Twenty right-hand shells a year are needed for the pod of a small petrol UAV; each closes against a left shell on the centre plane and is bonded to frames inside. With x out from the centre plane, y aft of the wing's leading edge and z up from 2 mm above the keel, it runs from y −865 to 425. The frames ask for a half width of 94 mm in front, 120 in the middle and 100 behind, under a top up to 265 mm high. It must pass a 32 mm tube at y 131, z 217, a connector at 186, 214, a 15 mm boss at 236, 209, M12 bushes at −380 and −335, 160 and at −280, 200, and air to a static port of 1.5 mm bore, bonded behind it, at −490, 70. The belly takes M6 screws at x 16, y 142 and 242, M4 screws at x 56, y −738 and −642, 6 mm grommet holes at 20, 288 and 40, −68, and drains. A hatch of 151 × 640 mm is centred at y −132, and a battery opening of 80 × 118 at −690. Rain and air loads are light. Ahead of the wing the two shells and a pair of light spruce rails carry the pod's load from frame to frame, about 160 N m at 4 g. Petrol may spill at the filler, which is the bush at −280, and drip from the tank vent and the drip tray's drain, which are the two grommet holes.

The frames spread the loads into the shells, which carry them to the wing. With the hatch cut out, two 1.5 mm shells have a second moment of area of about 9.3 million mm⁴ where they meet the wing's front frame, and their top lies 151 mm from the neutral axis. So 160 N m gives 160 000 × 151 / 9.3 million, about 2.6 MPa, where ABS yields near 40. The belly, 100 mm below the axis, is pressed at about 1.7 MPa. Without support across its width it would buckle near 0.5 MPa, but the rails are bonded to it with 94 mm between them, and there it holds to 3.6 × 2200 × (1.5 / 94)², about 2.0 MPa, even with the rails' own share of the load left out. A thin, smooth cover with many openings will do. At twenty a year, ABS sheet vacuum-formed over one mould suits it; an injection mould of this length would never pay. But petrol softens and cracks bare ABS, soonest round a tightened nut, and it can reach this shell at filler, vent and drain. The bare shell does not withstand that. So once it is drilled, and before anything is fitted in its holes, it gets a petrol-proof two-pack paint that suits ABS, inside and out and on the holes' edges, with the glue faces masked, the seam edge among them. At about 0.05 mm thick the paint leaves the M12 bushes 0.1 mm of play in their 12.2 mm holes, and adds about 70 g. When it is hard, the static port's hole is cleared with a 1.5 mm drill.

The half is drawn sideways off its mould, so belly and top fall away from the seam by 1.1 degrees. Corners have radii of 26 mm or more, which limits how far the sheet thins there. The wall is 1.5 mm after forming. At mid-length the sheet is drawn from about 255 mm to 465 mm round the mould, 1.8 times, so it must start about 3 mm thick.

All openings are routed or drilled after forming, because a formed edge is not accurate. The seam edge stands back 0.08 mm, so that two shells meet without forcing. The tube has a 32.3 mm hole. The boss has 1 mm of play and the connector a 30 mm hole, since other parts locate them. The hatch has a gap of 0.5 mm all round. Two 5 mm bilge holes, at y 98 and 280, let water out.

The model, in CadQuery:

```python
"""Pod right. It lies on the negative side of x, so the brief's distances out from the centre plane are negative x here."""

import math
import cadquery as cq


def cos(degrees):
    return math.cos(math.radians(degrees))


def tan(degrees):
    return math.tan(math.radians(degrees))


TRIM = 0.08  # a formed skin's edge stands back from what it butts on
CLEAR = {3: 3.4, 4: 4.5, 5: 5.5, 6: 6.6, 8: 8.5}  # clearance holes
POD_WALL = 1.5
POD_DRAFT = 1.1  # belly and top fall away from the seam
POD_FRONT, POD_BACK, POD_HALF, KEEL = -865, 425, 120, -2
RIDGE, RIDGE_FALL = 253.5, 0.02  # height of the top at y = 0, and its fall going aft
POD_ROWS = [  # y, half width, keel, ridge, lower and upper corner radius
    (POD_FRONT, 94, KEEL, 149, 26, 36),
    (-770, 105, KEEL, 201, 26, 36),
    (-670, 114, KEEL, 237, 26, 36),
    (-570, 119, KEEL, 257, 26, 36),
    *[(y, POD_HALF, KEEL, RIDGE - RIDGE_FALL * y, 26, 36) for y in (-500, -475, 200, 225)],
    (275, POD_HALF, KEEL, 244, 26, 36),
    (322, 117, 1, 235, 28, 36),
    (376, 111, 14, 219, 32, 36),
    (POD_BACK, 100, 38, 198, 36, 36),
]
POD_STATIONS = 44
BOX_FRONT = 104
BOX_BACK = 274
BOX_HALF = 100
BOX_TOP = 239
RAIL_X = 56
HATCH_Y = -132
HATCH_W = 151
HATCH_L = 640
HATCH_R = 8
HATCH_GAP = 0.5
SWITCH_Y, SWITCH_Z, SWITCH_HOLE = (-380, -335), 160, 12.2  # in the right side
FILLER_AT = (-280, 200)
STATIC_AT = (-490, 70)
STATIC_HOLE = 1.5
PACK_Y, PACK_OPENING, PACK_OPENING_R = -690, (80, 118), 6  # the packs go in through the belly
PACK_SCREWS = (2 * RAIL_X, 96)
BILGE_HOLES = [(22, BOX_FRONT - 6, 5), (34, BOX_BACK + 6, 5)]  # x, y, diameter: drains ahead of and behind the gear plate
VENT_AT, DRAIN_AT, VENT_HOLE = (20, 288), (40, -68), 6  # tank vent and drip tray drain through the belly
ROOT_Z = 196
ANHEDRAL = 1
JOINER_Y = 131
JOINER_Z = 21
SLEEVE_HOLE = 32.3
WING_PLUG, WING_PIN = (186, 18), (236, 13)  # y, z in the root
ROOT_BOSS = 15  # round the pin, through the pod's skin to the wing box
SOCKET_HOLE = 30
LEG_BOLT_X, LEG_BOLT_Y = 16, (142, 242)


def root_spot(y, z):
    """Where a place in the wing's root face lies on the pod: y, z."""
    return y, ROOT_Z + z * cos(ANHEDRAL)


def fair(rows, at):
    """The row at a place between the given ones, on curves that never overshoot them."""
    steps = [b[0] - a[0] for a, b in zip(rows, rows[1:])]
    rates = [[(v - u) / h for u, v in zip(a, b)] for a, b, h in zip(rows, rows[1:], steps)]
    slopes = [rates[0], *([2 * p * q / (p + q) if p * q > 0 else 0 for p, q in zip(a, b)] for a, b in zip(rates, rates[1:])), rates[-1]]
    k = min(max(sum(r[0] <= at for r in rows) - 1, 0), len(steps) - 1)
    h, t = steps[k], (at - rows[k][0]) / steps[k]
    return [(1 + 2 * t) * (1 - t) ** 2 * a + t * (1 - t) ** 2 * h * p + t * t * (3 - 2 * t) * b + t * t * (t - 1) * h * q for a, b, p, q in zip(rows[k], rows[k + 1], slopes[k], slopes[k + 1])]


def pod_row(y, inset):
    """Half width, keel, ridge and corner radii at y, inset square to the skin."""
    before, (_, half, keel, ridge, low, high), after = (fair(POD_ROWS, y + d) for d in (-0.5, 0, 0.5))
    deep = [inset * math.hypot(1, b - a) for a, b in zip(before, after)]
    return half - deep[1], keel + deep[2], ridge - deep[3], low - inset, high - inset


def pod_side(row, seam=0):
    """The left half of a section, from the keel round to the ridge: x, z."""
    half, keel, ridge, low, high = row
    lean, cut = tan(POD_DRAFT), 1 - cos(45)
    z0, z1 = keel + (half - low) * lean, ridge - (half - high) * lean
    return [
        (seam, keel + seam * lean), (half - low, z0), (half - low * cut, z0 + low * cut), (half, z0 + low),
        (half, z1 - high), (half - high * cut, z1 - high * cut), (half - high, z1), (seam, ridge - seam * lean)]


def pod_stations(short=0):
    return [POD_FRONT + short, *(POD_FRONT + (POD_BACK - POD_FRONT) * k / (POD_STATIONS - 1) for k in range(1, POD_STATIONS))]


def between(y, outer, inner):
    """The cut through a skin, from its two faces."""
    p, q = outer, inner[::-1]
    return (
        cq.Workplane("XZ", origin=(0, y, 0))
        .moveTo(*p[0]).lineTo(*p[1]).threePointArc(p[2], p[3])
        .lineTo(*p[4]).threePointArc(p[5], p[6]).lineTo(*p[7])
        .lineTo(*q[0]).lineTo(*q[1]).threePointArc(q[2], q[3])
        .lineTo(*q[4]).threePointArc(q[5], q[6]).lineTo(*q[7])
        .close()
        .val()
    )


SLEEVE_SPOT = root_spot(JOINER_Y, JOINER_Z)
POD_SIDE_HOLES = [(*SLEEVE_SPOT, SLEEVE_HOLE), (*root_spot(*WING_PLUG), SOCKET_HOLE), (*root_spot(*WING_PIN), ROOT_BOSS + 1), (*STATIC_AT, STATIC_HOLE)]
RIGHT_SIDE_HOLES = [*[(y, SWITCH_Z, SWITCH_HOLE) for y in SWITCH_Y], (*FILLER_AT, SWITCH_HOLE)]
PACK_SCREW_Y = [PACK_Y + k * PACK_SCREWS[1] / 2 for k in (-1, 1)]
POD_BELLY_HOLES = [*[(LEG_BOLT_X, y, CLEAR[6]) for y in LEG_BOLT_Y], *[(RAIL_X, y, CLEAR[4]) for y in PACK_SCREW_Y], *BILGE_HOLES]
RIGHT_BELLY_HOLES = [(*VENT_AT, VENT_HOLE), (*DRAIN_AT, VENT_HOLE)]


def pod_shell():
    sections = [between(y, pod_side(pod_row(y, 0), TRIM), pod_side(pod_row(y, POD_WALL), TRIM)) for y in pod_stations(TRIM)]
    hatch = (
        cq.Workplane("XY", origin=(0, HATCH_Y, BOX_TOP))
        .box(HATCH_W + 2 * HATCH_GAP, HATCH_L + 2 * HATCH_GAP, 40, centered=(True, True, False))
        .edges("|Z").fillet(HATCH_R + HATCH_GAP)
    )
    pack_opening = (
        cq.Workplane("XY", origin=(0, PACK_Y, 0))
        .box(*PACK_OPENING, 20)
        .edges("|Z").fillet(PACK_OPENING_R)
    )
    return cq.Workplane(obj=cq.Solid.makeLoft(sections)).cut(hatch).cut(pack_opening)


def pod_half(side_holes, belly_holes):
    side = cq.Workplane("YZ", origin=(BOX_HALF, 0, 0))
    for y, z, d in side_holes:
        side = side.moveTo(y, z).circle(d / 2)
    belly = cq.Workplane("XY")
    for x, y, d in belly_holes:
        belly = belly.moveTo(x, y).circle(d / 2)
    return pod_shell().cut(side.extrude(30)).cut(belly.extrude(10, both=True))


left = pod_half(POD_SIDE_HOLES + RIGHT_SIDE_HOLES, POD_BELLY_HOLES + RIGHT_BELLY_HOLES)

result = left.mirror("YZ")  # its petrol-proof paint, about 0.05 thick inside and out, is not drawn
```
